Inner half of a toy robot's left thigh, which swings 12° each way beside the pelvis. Datum: hip axis; x back, y up, z outward from the robot's middle. The part is drawn 3° forward of mid-swing.

- Hip: a 5 mm shaft. The pelvis reaches z 14.1.
- A fixed 4.2 mm pelvis boss, 8.8 mm ahead of the axis and up to z 16.5, ends the swing.
- From a pin in that boss a link runs down through the knee, at z 17.7 to 21.7.
- A rocker's 5.4 mm ball, 10.7 mm below the axis at z 15.8, drives the thigh.
- Two motor leads cross 8.4 mm above the axis and 1 mm ahead of it, and are laid in sideways.
- Knee at (-16, -36.5): the shin's 5.3 mm bore spans z 8.5 to 14.0.
- Standing, this part rests on the shin's upper edge, 6 to 8 mm behind the knee at y -36.1.
- A 5.5 mm spring pushes forward with 5.2 N, 20 mm below the knee at z 13.8.
- A 60 N leg pull puts 30 N on this side of the knee. It straightens the knee by 8°, where a shin rib must stop this part with 27 N, 24.3 mm below the knee.
- The outer half has bosses at (-17.3, -24), z 16.6, and (5.6, -7.2), z 18.
- 100,000 a year.

Most of this part is joints, so I mould it in ABS and let the shell carry them all.

Beside the pelvis its face steps out to z 14.3, which leaves 0.2 mm. A 5.12 mm bore, 4.7 mm long, runs on the shaft. Round it lie three slots:
- one 4.5 mm wide, curved about the hip, whose ends meet the pelvis boss at 12°
- one for the rocker's ball, with 0.12 mm of play and a rib round it for depth
- one for the leads, with a 1.2 mm slit to the edge so that they can be laid in.

The knee turns on a hollow 5.2 mm stub, 5 mm long. The pull's 30 N and, square to it, the rib's 27 N make 40 N at its middle, and 100 N·mm / 12.3 mm³ gives 8 MPa. The lower edge behind the knee rests on the shin, and takes the spring's push when the robot stands.

A tail reaches down past the knee. It seats the spring between two lips, and its end meets the shin's rib. At the spring seat the section is 3.2 × 5.9 mm, and 200 N·mm / 10 mm³ gives 20 MPa, about half of what ABS bears. The corner between the seat and its upper lip lies on the stretched side. Left sharp, it would about double the stress there and leave nothing in hand, so it has a 0.4 mm round. That holds the rise to about 1.6 times, or 32 MPa, and clears the spring's wire.

Two screw wells take the outer half's bosses.

The model, in CadQuery:

```python
"""Left thigh inner."""

import math
import cadquery as cq

WALL = 1.5
DRAFT = 0.7
ROOT_R = 0.4  # at the feet of ribs, bosses and stubs
CLOSE_PLAY = 0.12  # of the greased pivots of the legs, and of the gears
GAP = 0.3  # between shells that move on each other
GRIP = 0.04  # interference of a pressed stem or knurled shaft
HIP, KNEE, ANKLE = (5.5, 129), (-10.5, 92.5), (0.5, 33.5)
KNEE_AT = (KNEE[0] - HIP[0], KNEE[1] - HIP[1])
LEG_LEAN = math.degrees(math.atan2(HIP[0] - ANKLE[0], HIP[1] - ANKLE[1]))
RANGE = dict(hip=(-12, 12))
PASS_D = 2.5
BOSS_D = 4.4
SINK_D = 4.7
WELL_D = 6.9
SEAT = 1.5
SPIGOT = 0.8
BARREL_R = 5.6
TRUNNION_D = 5.2
STEM_D = 3
LEG_WIRE_AT = (-1, 8.4)
LEG_IN = 5.3
THIGH_SEAM = 16.6
THIGH = [(-25.5, -28.2, 1), (-20, -36.2), (-6.5, -36, 2), (1.6, -32, 3.5), (18.9, 13, 13), (-7.8, 13, 12.5), (-21.1, -12, 40)]  # the rear round is centred on the hip, and swings clear of the backpack
THIGH_BEVEL = 0.8
THIGH_STEP = 14.3  # the thigh stands back to here beside the pelvis
PELVIS_ROOM = [(-32, -8.5), (-14, -17.6, 8), (25, -19), (25, 20), (-32, 20)]
KNEE_KNUCKLE = (THIGH_STEP, 27.8)
THIGH_SCREWS = [(-17.3, -24, 16.6), (5.6, -7.2, 18)]  # (x, y, joint)
HIP_SHAFT = (5, 68.6)
CRANK = 8.8
HIP_STOP_D = 4.2
ROCKER_AT = 10.7
ROCKER_THICK = 4
ROCKER_BALL = 5.4
LEG_SPRING = (5.5, 0.5)
KNEE_SPRING, KNEE_SEATS = (-20, 13.8), (1.5, 12)  # its (y, z) and its ends, from the knee: 0.1 N m returns the knee to its stop
KNEE_STOP = (3.5, -25.4, -23.2)  # the face that ends the knee's stretch: x, and from y to y
SEAT_LIP = 1.2
SLOPE = math.tan(math.radians(DRAFT))


def polar(radius, angle, centre=(0, 0)):
    return centre[0] + radius * math.cos(math.radians(angle)), centre[1] + radius * math.sin(math.radians(angle))


def oblong(x0, x1, y0, y1, *radius):
    return [(x0, y0, *radius), (x1, y0, *radius), (x1, y1, *radius), (x0, y1, *radius)]


def contour(outline, z, inset=0.0):
    """The edges of an anticlockwise outline of corners (x, y) or (x, y, radius), set in by inset."""
    corners, edges = [], []
    for k, (x, y, *radius) in enumerate(outline):
        before, after = outline[k - 1], outline[(k + 1) % len(outline)]
        a = cq.Vector(x - before[0], y - before[1], 0).normalized()
        b = cq.Vector(after[0] - x, after[1] - y, 0).normalized()
        turn = math.atan2(a.cross(b).z, a.dot(b))
        tip = cq.Vector(x, y, z) + cq.Vector(-a.y - b.y, a.x + b.x, 0) * (inset / (1 + a.dot(b)))
        r = max(radius[0] - inset * math.copysign(1, turn), 0.3) if radius else 0
        run = r * math.tan(abs(turn) / 2)
        middle = tip + (b - a).normalized() * (r * (1 / math.cos(turn / 2) - 1))
        corners.append((tip - a * run, middle, tip + b * run, r))
    for (start, middle, end, r), following in zip(corners, corners[1:] + corners[:1]):
        if r:
            edges.append(cq.Edge.makeThreePointArc(start, middle, end))
        edges.append(cq.Edge.makeLine(end, following[0]))
    return edges


def tiers(outline, *levels):
    """A solid through the outline at each (z, inset)."""
    rings = [contour(outline, z, inset) for z, inset in levels]
    faces = [cq.Face.makeFromWires(cq.Wire.assembleEdges(ring)) for ring in (rings[0], rings[-1])]
    for low, high in zip(rings, rings[1:]):
        for a, b in zip(low, high):
            if a.geomType() == "LINE":
                points = [a.startPoint(), a.endPoint(), b.endPoint(), b.startPoint()]
                faces.append(cq.Face.makeFromWires(cq.Wire.makePolygon(points, close=True)))
            else:
                faces.append(cq.Face.makeRuledSurface(a, b))
    return cq.Workplane(obj=cq.Solid.makeSolid(cq.Shell.makeShell(faces)).fix())


def slab(outline, z0, z1, inset=0.0):
    """The outline at z0, narrowing by the draft toward z1."""
    return tiers(outline, (z0, inset), (z1, inset + abs(z1 - z0) * SLOPE))


def rib(outline, z0, z1):
    """The outline at its free end z0, widening by the draft toward its root z1."""
    return tiers(outline, (z0, 0), (z1, -abs(z1 - z0) * SLOPE))


def peg(at, d, z0, z1, taper=1):
    """A round pin or core pin of diameter d at z0. It narrows by the draft toward z1; with taper -1 it widens."""
    length = abs(z1 - z0)
    cone = cq.Solid.makeCone(d / 2, d / 2 - taper * length * SLOPE, length, cq.Vector(*at, z0), cq.Vector(0, 0, z1 - z0))
    return cq.Workplane(obj=cone)


def turned(profile, at=(0, 0)):
    """A profile of (radius, z) revolved about z."""
    return cq.Workplane("XZ").polyline(profile).close().revolve(360, (0, 0, 0), (0, 1, 0)).translate((*at, 0))


def leaned(body, angle=-LEG_LEAN):
    return body.rotate((0, 0, 0), (0, 0, 1), angle)


def arc_slot(radius, start, end, wide, z0, z1):
    """A curved slot about the origin, between the centres of its round ends."""
    mid, half = (start + end) / 2, wide / 2
    inner, outer = radius - half, radius + half
    return (
        cq.Workplane("XY", origin=(0, 0, z0))
        .moveTo(*polar(inner, start))
        .threePointArc(polar(inner, mid), polar(inner, end))
        .threePointArc(polar(half, end + 90, polar(radius, end)), polar(outer, end))
        .threePointArc(polar(outer, mid), polar(outer, start))
        .threePointArc(polar(half, start - 90, polar(radius, start)), polar(inner, start))
        .close()
        .extrude(z1 - z0)
    )


def cove(at, d, floor, radius=ROOT_R):
    """The round in which a post of diameter d, hanging from a flat floor, runs into it."""
    r, top, under = d / 2 - 0.02, floor - radius, floor + 0.3
    bow = radius * math.sqrt(0.5)
    return (
        cq.Workplane("XZ")
        .moveTo(r + radius, floor)
        .threePointArc((r + radius - bow, top + bow), (r, top))
        .lineTo(r - 0.3, top)
        .lineTo(r - 0.3, under)
        .lineTo(r + radius, under)
        .close()
        .revolve(360, (0, 0, 0), (0, 1, 0))
        .translate((*at, 0))
    )


def sink(at, joint):
    """The counterbore and the hole that a screw passes, below the joint."""
    r, far = SINK_D / 2, 40
    return turned([(0, joint), (PASS_D / 2, joint), (PASS_D / 2, joint - SEAT), (r, joint - SEAT), (r + far * SLOPE, joint - far), (0, joint - far)], at)


def well(shell, at, joint, root):
    """A screw well from the wall up to the joint, with a socket that centres the boss of the other shell."""
    return (
        shell.union(peg(at, WELL_D, joint + SPIGOT, root, -1))
        .cut(peg(at, BOSS_D + 0.15, joint, joint + 2 * SPIGOT, -5))
        .cut(sink(at, joint))
    )


def stem_hole(at, tip, d=STEM_D, deep=4.6):
    """A straight hole with a lead-in, upward from the tip."""
    r = (d - GRIP) / 2
    return turned([(0, tip - 1), (r + 0.35, tip - 1), (r + 0.35, tip), (r, tip + 0.3), (r, tip + deep), (0, tip + deep)], at)


def trunnion(shell, at, root, tip):
    """The hollow stub on which the knee turns."""
    r = TRUNNION_D / 2
    stub = turned([(0, root + 0.5), (r, root + 0.5), (r - SLOPE * abs(tip - root), tip + 0.4), (r - 0.4, tip), (0, tip)], at)
    return shell.union(stub).union(cove(at, TRUNNION_D, root)).cut(stem_hole(at, tip))


def thigh_body():
    lean = (THIGH_SEAM - LEG_IN - THIGH_BEVEL) * SLOPE
    body = tiers(THIGH, (THIGH_SEAM, 0), (LEG_IN + THIGH_BEVEL, lean), (LEG_IN, lean + THIGH_BEVEL))
    ear = peg(KNEE_AT, 2 * (BARREL_R + GAP), KNEE_KNUCKLE[0], KNEE_KNUCKLE[0] - 20, -1).edges(">Z").fillet(ROOT_R)
    barrel = peg(KNEE_AT, 2 * BARREL_R, THIGH_SEAM, KNEE_KNUCKLE[0])
    return body.cut(tiers(PELVIS_ROOM, (THIGH_STEP, 0), (0, -0.2))).cut(ear).union(barrel)


def thigh_room():
    """The room inside, which runs 1 past the rim."""
    room = slab(THIGH, THIGH_SEAM + 1, LEG_IN + WALL, WALL - SLOPE)
    ear = peg(KNEE_AT, 2 * (BARREL_R + GAP + WALL), KNEE_KNUCKLE[0] + WALL, KNEE_KNUCKLE[0] - 20, -1)
    barrel = peg(KNEE_AT, 2 * (BARREL_R - WALL), THIGH_SEAM + 1, KNEE_KNUCKLE[0] + WALL)
    return room.cut(tiers(PELVIS_ROOM, (THIGH_STEP + WALL, -WALL), (0, -WALL - 0.2))).cut(ear).union(barrel)


def knee_mouth():
    """The knuckle is open below for the link and the leads."""
    x, y = KNEE_AT
    return slab(oblong(x - 3.6, x + 6.4, y - 8, y + 3.5), THIGH_SEAM + 1, KNEE_KNUCKLE[0] + WALL + 0.1)


def ball_slot(grow=0.0):
    half = (ROCKER_BALL + CLOSE_PLAY) / 2 + grow
    return oblong(-half, half, -ROCKER_AT - ROCKER_THICK / 2 - 1 - grow, -ROCKER_AT + ROCKER_THICK / 2 + 0.6 + grow, 0.8 + grow)


def hip_slots():
    """The ends of the first, against the pelvis boss, are the hip's stops. The leads are laid into the second through its slit.
    The last takes the rocker's ball."""
    spare, wire = math.degrees(0.15 / CRANK), math.degrees(math.atan2(LEG_WIRE_AT[1], LEG_WIRE_AT[0]))
    (low, high), reach = (-LEG_LEAN + limit for limit in RANGE["hip"]), math.hypot(*LEG_WIRE_AT)
    slit = cq.Workplane("XY").box(15 - reach, 1.2, 4, centered=(False, True, False)).translate((reach, 0, 13))
    return [
        arc_slot(CRANK, 180 + low + spare, 180 + high - spare, HIP_STOP_D + 0.3, 13, 17),
        arc_slot(reach, wire + low, wire + high, 2.8, 13, 17),
        leaned(slit, wire - LEG_LEAN),
        leaned(tiers(ball_slot(), (THIGH_STEP, -0.45), (THIGH_STEP + 0.5, 0), (19, -0.05))),
    ]


def knee_tail():
    """From the knee, it reaches down into the shin: the seat of the knee's spring, and the stop of its stretch."""
    (y, z), x, (stop, low, high), half = KNEE_SPRING, KNEE_SEATS[0], KNEE_STOP, LEG_SPRING[0] / 2 + 0.35
    top = y + half + SEAT_LIP
    seat = [(x - 3.2, low, 1.5), (stop, low), (stop, high), (x, high), (x, y + half, ROOT_R), (stop, y + half), (stop, top), (x - 3.2, top)]  # round under the upper lip, where the stop stretches it
    blade = [(x - 3.6, y - half), (x - 0.2, y - half), (x - 0.2, top - 0.6), (stop - 0.4, top - 0.6), (5.4, -1), (3, 3), (-3, 3), (-4, -4)]
    return [slab(seat, THIGH_SEAM, z - half), slab(blade, THIGH_SEAM, KNEE_KNUCKLE[0])]


def make_thigh_inner():
    shell = thigh_body().cut(thigh_room()).cut(knee_mouth())
    shell = shell.union(peg((0, 0), 8.2, 19, THIGH_STEP + 0.7, -1))
    shell = shell.union(leaned(rib(ball_slot(WALL), 17.4, THIGH_STEP + 0.7)))
    for part in knee_tail():
        shell = shell.union(part.translate((*KNEE_AT, 0)))
    for (*at, joint), face in zip(THIGH_SCREWS, (LEG_IN, THIGH_STEP)):
        shell = well(shell, at, joint, face + 0.7)
    shell = shell.cut(stem_hole((0, 0), THIGH_STEP, HIP_SHAFT[0] + GRIP + CLOSE_PLAY, 4.7))
    for slot in hip_slots():
        shell = shell.cut(slot)
    return trunnion(shell, KNEE_AT, KNEE_KNUCKLE[0], LEG_IN + 4)


result = make_thigh_inner()
```
